A shuttle runs on two rail beams, and this member ties their ends together. Use the middle between the beams as zero.

The beams are 60 mm wide, centred at ±345 mm, and rest on the tie's top face. Nothing may stick out past their outer sides. Under the middle, a plate that carries a belt pulley is welded on; the belt pulls there with about 1.2 kN horizontally, along the track. When the shuttle overruns, a buffer at ±282 mm pushes horizontally with up to 3.3 kN. Its upright plate, 8 mm thick, is welded on the tie's top face from 260 to 315 mm on each side, 25 to 33 mm outward of the tie's centre line. There is 40 mm of height between the beams and the pulley plate.

On some ties a sheet cover lies on the top face, held by M5 screws at -260 and -120 mm, 25 mm inward of the tie's centre line. Quantity is 120 a year.

Both loads are horizontal, so the section should be wide rather than tall. A 100 x 40 mm hollow section laid flat uses the full height allowed and has a 13,100 mm³ modulus against sideways bending.

The belt bends it with 1.2 kN x 690 mm / 4 = 207 N m. The buffer, 63 mm from its beam, gives 208 N m. Either makes about 16 MPa, so a 2 mm wall in S235 is ample, and it still welds well to the beams.

The tube is sawn to 750 mm, flush with the outer sides of the beams. Two countersunk holes in the top face take M5 rivet nuts for the cover, because the inside can't be reached. They are drilled in every tie, so all are alike.

The welder's rule is the same at both ends of a track: holes up, and toward the middle of the track. The tie without a cover is thus turned half round from the other. If both lay the same way round, its hole at -260 mm would be 25 mm outward of the centre line, under the corner of a buffer's plate and in its weld. Turned, its holes lie inward, 45 mm clear of the plates.

CAD program (CadQuery, mm):

```python
"""End tie."""

import cadquery as cq

SIDES = (-1, 1)
RIVET_HOLE = {5: 7, 6: 9}
TUBE = 60
LIGHT_WALL = 2
GAUGE = 345
FLAT = 40  # the tie's height
END_TIE_W = 100
BOX_X = -190
BOX_SCREW = 70


def nut_seats(body, points, d=5, wall=LIGHT_WALL):
    """Countersunk holes for rivet nuts, drilled down from the top face."""
    return (
        body.faces(">Z")
        .workplane(origin=(0, 0, 0))
        .pushPoints(points)
        .cskHole(RIVET_HOLE[d], RIVET_HOLE[d] + 2, 90, depth=wall)
    )


def hollow(length, width, height, wall):
    """EN 10219 hollow section."""
    outer = cq.Workplane("XY").box(length, width, height).edges("|X").fillet(2 * wall)
    inner = cq.Workplane("XY").box(length, width - 2 * wall, height - 2 * wall).edges("|X").fillet(wall)
    return outer.cut(inner)


tie = hollow(2 * GAUGE + TUBE, END_TIE_W, FLAT, LIGHT_WALL)
tie = nut_seats(tie, [(BOX_X + s * BOX_SCREW, -END_TIE_W / 4) for s in SIDES])  # this side faces the middle of the track at both ends

result = tie
```
